Our trunking joint needs a front cover that clamps a sealing flange, links the two steel casings to earth and is the face the fitter sees. Volume is 30,000 a year, indoors, with hose water possible.

Take the joint's middle and the casings' front face as datum. The plastic flange under the cover is 178 x 86 mm, with its top 4.1 mm up. Casing lips stand 9 mm high on both sides, 87.2 mm apart. Four steel spacers, on 160 x 68.2 mm, have 10 mm shoulders at 4.1 mm and knurled spigots above them, 7.1 mm across and 1.1 mm long. An M5 screw with an 11 mm washer clamps each with 3500 N.

Between screws, the seal pushes up with 0.2 N per mm along each long side; it is squeezed by only 0.9 mm. A channel at the back carries half the earth current and half the joint's bending of 48 N m. Together they must conduct like 15 mm² of copper.

Seal push and earth current decide this part. Galvanised DX51D, 1.2 mm thick, is pierced, embossed and bent in a progressive die.

Between screws 160 mm apart, a flat half-width of 43 mm would bow 5 x 0.2 x 160⁴ / (384 x 210,000 x 6.2) = 1.3 mm, more than the seal's whole squeeze. Edges turned up to the top of the casing lips raise the second moment from 6.2 to about 35 mm⁴ and cut the bow to 0.2 mm. The cover is 86 mm wide, which leaves 0.6 mm beside each lip, and 200 mm long, 11 mm past the flange at each end.

Holes of 7 mm grip the 7.1 mm spigots. These end 0.1 mm below the surface, so the washer clamps the steel sheet. Half the bending pulls 24 / 0.0682 = 350 N at each screw; friction holds about 0.15 x 3500 = 525 N.

Half the earth path needs 7.5 mm² of copper, or about 60 mm² of steel. The section has 110 mm², and 93 mm² at the holes. Each end also has a small embossed pad.

The model, in CadQuery:

```python
"""Joint cover. Clamped on the four spacers, as the second earth link; an embossed pad stiffens each end."""

import cadquery as cq

BUTT = 2  # from a cut end to the joint's middle
LIP = 9
PILLAR_X = 78
SCREW_Y = 34.1
WALL = 2
JOINT_LENGTH, JOINT_W, JOINT_T = 200, 86, 1.2
PAD_X, PAD, PAD_DEPTH = 93.5, (3, 12, 1.4), 2.5
GASKET_SET = 2.1
SPIGOT_HOLE = 7
SCREW_X = PILLAR_X + BUTT
JOINT_Z = GASKET_SET + WALL
JOINT_HOLES = [(x, y) for x in (SCREW_X, -SCREW_X) for y in (SCREW_Y, -SCREW_Y)]


def bent_section(t, z, flat, radius, top):
    """Half section of a strip that is folded up alike on both sides of y = 0."""
    bend_z = z + t + radius
    return (
        cq.Workplane("YZ")
        .moveTo(0, z)
        .lineTo(flat, z)
        .tangentArcPoint((flat + radius + t, bend_z), relative=False)
        .lineTo(flat + radius + t, top)
        .lineTo(flat + radius, top)
        .lineTo(flat + radius, bend_z)
        .tangentArcPoint((flat, z + t), relative=False)
        .lineTo(0, z + t)
        .close()
    )


def pads(z):
    """The two tapered pads, going down from z."""
    outline = (
        cq.Sketch()
        .rect(PAD[0] + 2 * PAD_DEPTH, PAD[1] + 2 * PAD_DEPTH)
        .vertices()
        .fillet(PAD[2] + PAD_DEPTH)
    )
    return (
        cq.Workplane("XY", origin=(0, 0, z))
        .pushPoints([(-PAD_X, 0), (PAD_X, 0)])
        .placeSketch(outline)
        .extrude(-PAD_DEPTH, taper=45)
    )


cover = (
    bent_section(JOINT_T, JOINT_Z, JOINT_W / 2 - 2 * JOINT_T, JOINT_T, LIP)
    .extrude(JOINT_LENGTH / 2, both=True)
    .mirror("XZ", union=True)
)
cover = cover.union(pads(JOINT_Z)).cut(pads(JOINT_Z + JOINT_T))

holes = cq.Workplane("XY").pushPoints(JOINT_HOLES).circle(SPIGOT_HOLE / 2).extrude(LIP)

result = cover.cut(holes)
```
